We need a roof over the belts and the fuel tank in a sprayer's open engine bay. Datum: x forward from the fan's back plate, y left of the centre line, z above ground, in mm.

- M8 nuts: in the back plate at y ±110, z 940; in a bracket whose top is at z 964, at x 227, y 0.
- An upright channel on the back plate, 80 wide and 22 deep, rises past the roof on the centre line.
- Belts: x 20 to 78, y -260 to 322, up to z 837. Left of y 160 they have a guard of their own.
- Two 16 mm spray pipes, one on each side, curve along the back plate at x 4 to 20, on a radius of 328 about y 0, z 715.
- Fuel tank: top at z 898, x 114 to 394, y -245 to 35. Its filler neck, 26 across, rises at x 319, y -60 and stays outside.
- Two 12 mm hoses rise at x 96, y 110.
- A 22 mm stop button sits at x 244, y 225, facing up and to the left.

Rain, spray and engine vibration. 300 a year.

The stop button has to face up and outward, and rain has to run off. Both ask for a roof with sloping sides. One 1.5 mm DC01 sheet is laser-cut and folded: flat for 300 mm in the middle at z 964, then down 24 degrees on each side to z 915 at y ±260. The two folds also stiffen it along its length. Over the fuel tank's outer edge it clears by more than 20 mm.

On the centre line it runs from x 24 to 289. The rear edge thus misses the upright channel, and the front edge stops short of the filler neck. The front 105 mm of the fuel tank stay outside with the neck. Two 60 mm tabs reach back on either side of the channel and fold down onto the back plate. With the bracket's bolt they make three fixings, all reached from above or in front.

The rear belt begins at x 20. A roof that ended at x 24 over its whole width would leave 4 mm of that belt open, and rain would drip from the edge onto it. So a wing on each side runs back to x 2 between y 42 and 220. It clears the channel by 2 mm and passes 9 mm under the spray pipe. A 2 mm slit to x 6 on each side of the tabs lets them fold.

In two places over the rear belt the edge has to stay at x 24: in front of the channel, and from y -220 to -260, where the spray pipe is in the way. There, strips of soft rubber, 1.5 mm thick and 20 wide, are glued to the roof and stand out 6 mm, to x 18. The one at the channel lies on top and turns up against the channel's face, or rain running down that face would drip through the 2 mm gap. It is 100 long, from y -50 to 50, and cut in by 6 mm at the channel's two corners, so that its ends lie flat on the wings and also close the 2 mm gaps beside the channel where they are over the belt. The one at the pipe lies underneath and starts at y -210, so that it also catches what runs off the wing's outer edge over the belt. Only at its outer end does it touch the pipe, by 2 mm, and there it bends.

The roof does not cover the whole fuel tank, as the brief asks. It must run forward to x 396, with a slot 40 mm wide for the neck from the front edge back to x 280, which leaves room to draw the cover forward from under the spray pipes. It then stands out 169 mm past the bracket's bolt instead of 62, so a run at full engine speed must show that it does not shake.

A 46 mm hole takes a grommet for both hoses, and a 22.5 mm hole in the left slope takes the button. The outer corners are rounded to 15 mm, since people reach across them.

The part in FreeCAD (millimetres):

```python
"""Engine cover. Roof over the belts and the fuel tank; two tabs at its rear are bolted to the back plate.
The back plate's front face, the brief's x 0, lies at x = -684 here."""

import math
import FreeCAD as App
import Part
from FreeCAD import Vector

SHEET_T = 1.5
SKID_REAR = -684
COVER_REAR, COVER_FRONT, COVER_Z, COVER_HALF, COVER_EDGE, COVER_BOLTS = -660, -395, 964, 150, (260, 915), (110, 940)
WING_REAR, WING_YS, TAB_SLIT = SKID_REAR + 2, (42, 220), (2, SKID_REAR + 6)  # the wings beside the channel; the slits' width and end
HOSE_HOLE = (-588, 110)
BRACKET_BOLT = 205
STIFFENER_H = 22
GROMMET_D = 46
STOP_HOLE = 22.5
COVER_STOP = (-440, 225)
CLEAR = {3: 3.2, 5: 5.5, 6: 6.6, 8: 9, 10: 11, 12: 13}  # clearance holes
X = Vector(1, 0, 0)
Z = Vector(0, 0, 1)
YZ = App.Rotation(Vector(1, 1, 1), 120)  # x to y, y to z, z to x
XZ = App.Rotation(X, 90)  # y to z, z to -y


def rounded(corners):
    """A face through corners (x, y) or (x, y, radius)."""
    points, ends = [Vector(c[0], c[1], 0) for c in corners], []
    for k, corner in enumerate(corners):
        here, r = points[k], corner[2] if len(corner) > 2 else 0
        if not r:
            ends.append((here,))
            continue
        back, on = (points[k - 1] - here).normalize(), (points[(k + 1) % len(points)] - here).normalize()
        half = back.getAngle(on) / 2
        leg = r / math.tan(half)
        ends.append((here + back * leg, here + (back + on).normalize() * (r / math.sin(half) - r), here + on * leg))
    edges = []
    for end, following in zip(ends, ends[1:] + ends[:1]):
        if len(end) == 3:
            edges.append(Part.Arc(*end).toShape())
        edges.append(Part.makeLine(end[-1], following[0]))
    return Part.Face(Part.Wire(edges))


def folded(line, t, r=None):
    """The section of a sheet that lies to the left of a line of corners, with bends of inner radius r."""
    r, points, near, far = r or t, [Vector(p[0], p[1], 0) for p in line], [], []
    ways = [(b - a).normalize() for a, b in zip(points, points[1:])]
    for p, before, after in zip(points, ways[:1] + ways, ways + ways[-1:]):
        left = (Z.cross(before) + Z.cross(after)).normalize()
        q, turn = p + left * (t / left.dot(Z.cross(after))), before.cross(after).z
        radii = (0, 0) if abs(turn) < 1e-9 else (r + t, r) if turn > 0 else (r, r + t)
        near.append((p.x, p.y, radii[0]))
        far.append((q.x, q.y, radii[1]))
    return rounded(near + far[::-1])


def sheet(line, start, rotation, length):
    """A folded sheet, its section placed at start and extruded along the section's normal."""
    section = folded(line, SHEET_T)
    section.Placement = App.Placement(start, rotation)
    return section.extrude(rotation.multVec(Vector(0, 0, length)))


def rod(d, start, way, length):
    """A cylinder."""
    return Part.makeCylinder(d / 2, length, start, way)


BRACKET_X = SKID_REAR + STIFFENER_H
COVER_SLOPE = (Vector(0, *COVER_EDGE) - Vector(0, COVER_HALF, COVER_Z)).normalize()
COVER_STOP_SEAT = Vector(COVER_STOP[0], COVER_HALF, COVER_Z) + COVER_SLOPE * ((COVER_STOP[1] - COVER_HALF) / COVER_SLOPE.y)
COVER_STOP_WAY = X.cross(COVER_SLOPE)

y, z = COVER_EDGE
roof = sheet([(-y, z), (-COVER_HALF, COVER_Z), (COVER_HALF, COVER_Z), (y, z)],
             Vector(COVER_REAR, 0, 0), YZ, COVER_FRONT - COVER_REAR)
corners = [e for e in roof.Edges if abs(e.Length - SHEET_T) < 0.01 and abs(e.CenterOfMass.y) > y - SHEET_T]
cover = roof.makeFillet(15, corners)

# The wings carry the rain past the rear belt; where the edge stays at COVER_REAR above it, rubber strips are glued on.
(inner, outer), (slit_w, slit_end) = WING_YS, TAB_SLIT
low = COVER_Z + (z - COVER_Z) * (outer - COVER_HALF) / (y - COVER_HALF)
wings = [sheet(line, Vector(WING_REAR, 0, 0), YZ, COVER_REAR - WING_REAR)
         for line in ([(-outer, low), (-COVER_HALF, COVER_Z), (-inner, COVER_Z)],
                      [(inner, COVER_Z), (COVER_HALF, COVER_Z), (outer, low)])]
cover = cover.fuse(wings).removeSplitter()

tab = [(COVER_REAR, COVER_Z + SHEET_T), (SKID_REAR, COVER_Z + SHEET_T), (SKID_REAR, COVER_BOLTS[1] - 16)]
slits, tabs = [], []
for s in (-1, 1):
    middle = s * COVER_BOLTS[0]
    slits.append(Part.makeBox(slit_end - WING_REAR + 1, 2 * (30 + slit_w), 6,
                              Vector(WING_REAR - 1, middle - 30 - slit_w, COVER_Z - 1)))  # the tab fills its middle
    tabs.append(sheet(tab, Vector(0, middle + 30, 0), XZ, 60))
cover = cover.cut(slits).fuse(tabs).removeSplitter()

holes = [
    rod(GROMMET_D, Vector(*HOSE_HOLE, COVER_Z), Z, SHEET_T),
    rod(STOP_HOLE, COVER_STOP_SEAT - COVER_STOP_WAY, COVER_STOP_WAY, 2 * SHEET_T),
    rod(CLEAR[8], Vector(BRACKET_X + BRACKET_BOLT, 0, COVER_Z), Z, SHEET_T),
]
holes += [rod(CLEAR[8], Vector(SKID_REAR, s * COVER_BOLTS[0], COVER_BOLTS[1]), X, SHEET_T) for s in (-1, 1)]

result = cover.cut(holes)
Part.show(result)
```
